A robot car for schools turns on the spot by skidding its four wheels, so its tyres must grip, wear slowly and be changed by hand.

Datum: the tyre's middle plane.

- Hub: plastic rim 27 mm in diameter, reaching 4.8 mm out on the visible side and further inboard. Round its middle runs a band 4 mm wide and 28.6 in diameter.
- The axle runs 21 mm above the floor.
- The car's deck begins 12.5 mm inboard; the car's width limit is 15.5 mm outboard.
- Load: 0.8 N in driving, up to 20 N when someone presses on the car.
- Smooth indoor floors.
- The whole car may weigh 260 g at most, so keep it light.
- 12,000 a year.

Natural rubber grips smooth floors, resists wear and stretches enough to be pulled over the hub by hand. It is compression moulded in a two-part mould, round a loose ring. The ring forms the hollow and is then worked out through the bore.

The outside is 42 mm, as the axle height asks, and 19 wide, which leaves 3 mm to the deck. The wall is about 2.3 mm. The hollow saves some 4.8 cm³ of rubber, about 5 g a tyre.

Two beads of 26.3 mm bore grip the 27 mm rim, either side of its band. They stretch 2.7% in place and about 9% while passing the band, so no glue or tool is needed.

Twenty grooves, 1.8 wide and 1.1 deep, cross the tread in a shallow S. They leave 1.4 mm of rubber beneath them at the middle. A fine groove marks the mould's parting line there.

The model, in build123d:

```python
"""Tyre."""

from build123d import *

T = 1.6  # laminate
SIDES = (1, -1)  # the two ways along the axle
WHEEL_D = 42
TRACK = 89
CORNER_R = 1
GEARBOX_L = 9
CAN_L = 15
SHAFT_L = 10
RAIL_X = 14.5
MOTOR_X = RAIL_X + T / 2 + CAN_L + GEARBOX_L  # the gearbox's outer face, from the car's middle
HUB_D = 27
HUB_FACE = MOTOR_X + SHAFT_L - TRACK / 2
BAND_W = 4
TYRE_W = 19
TYRE_STRETCH = 0.7  # its beads are this much under the hub's diameter
MOUTH_R, FLANK_R, SHOULDER_R, SHOULDER_IN = 15, 18.5, 20.4, 1.7
GROOVES, GROOVE_W, GROOVE_DEEP, GROOVE_WAVE = 20, 1.8, 1.1, 0.7
SEAM_W = 0.4  # the mould's seam, round the middle of the tread
TYRE_WALL = 2.3  # hollow


def pair(apart):
    return (-apart / 2, apart / 2)


def near(sketch, points):
    """The sketch's corners at these points."""
    return [sketch.vertices().sort_by_distance((*p, 0))[0] for p in points]


def tyre_section(under):
    """The tyre's solid section, r against z, with its tread this far under the surface."""
    bead, side, crown = (HUB_D - TYRE_STRETCH) / 2, TYRE_W / 2, WHEEL_D / 2 - under
    shoulder = (SHOULDER_R - under, side - SHOULDER_IN)
    with BuildSketch() as section:
        with BuildLine():
            Polyline((bead, 0), (bead, HUB_FACE), (MOUTH_R, side), (FLANK_R, side))
            RadiusArc((FLANK_R, side), shoulder, 2 * SHOULDER_IN)
            TangentArc((crown, 0), shoulder, tangent=(0, 1))
            Line((crown, 0), (bead, 0))
        make_face()
        fillet(near(section, [(MOUTH_R, side), shoulder]), CORNER_R)
        mirror(about=Plane.XZ)
    return section.sketch


def tyre_room():
    """Section of the hollow between the beads, r against z."""
    bead, side = (HUB_D - TYRE_STRETCH) / 2, TYRE_W / 2 - TYRE_WALL
    corners = [(bead + TYRE_WALL, BAND_W / 2), (MOUTH_R + TYRE_WALL / 2, side), (SHOULDER_R - TYRE_WALL, side), (WHEEL_D / 2 - TYRE_WALL - 0.2, 0)]
    with BuildSketch() as room:
        Polygon((0, 0), (0, BAND_W / 2), *corners, align=None)
        fillet(near(room, corners[:3]), 0.8)
        mirror(about=Plane.XZ)
    return room.sketch


def tyre_groove():
    """One groove: an S across the tread, at +x."""
    reach = TYRE_W / 2 + 0.5
    with BuildPart() as groove:
        with BuildSketch(Plane.YZ.offset(FLANK_R - 1)):
            with BuildLine():
                for y in pair(GROOVE_W):
                    for way in SIDES:
                        ThreePointArc((y, 0), (y + way * GROOVE_WAVE, way * reach / 2), (y, way * reach))
                for z in pair(2 * reach):
                    Line((-GROOVE_W / 2, z), (GROOVE_W / 2, z))
            make_face()
        extrude(amount=WHEEL_D / 2 - FLANK_R + 2, dir=(1, 0, 0))
        revolve(Plane.XZ * tyre_section(GROOVE_DEEP), Axis.Z, mode=Mode.SUBTRACT)
        Cylinder(FLANK_R + 0.3, 4 * reach, mode=Mode.SUBTRACT)
    return groove.part


def tyre_envelope():
    """The tyre with its tread, before it is hollowed."""
    groove = tyre_groove()
    with BuildPart() as envelope:
        revolve(Plane.XZ * tyre_section(0), Axis.Z)
        with PolarLocations(0, GROOVES, start_angle=180 / GROOVES):
            add(groove, mode=Mode.SUBTRACT)
        with BuildSketch(Plane.XZ):
            with Locations((WHEEL_D / 2, 0)):
                RegularPolygon(SEAM_W / 2, 4)
        revolve(axis=Axis.Z, mode=Mode.SUBTRACT)
    return envelope.part


with BuildPart() as tyre:
    add(tyre_envelope())
    revolve(Plane.XZ * tyre_room(), Axis.Z, mode=Mode.SUBTRACT)

result = tyre.part
```
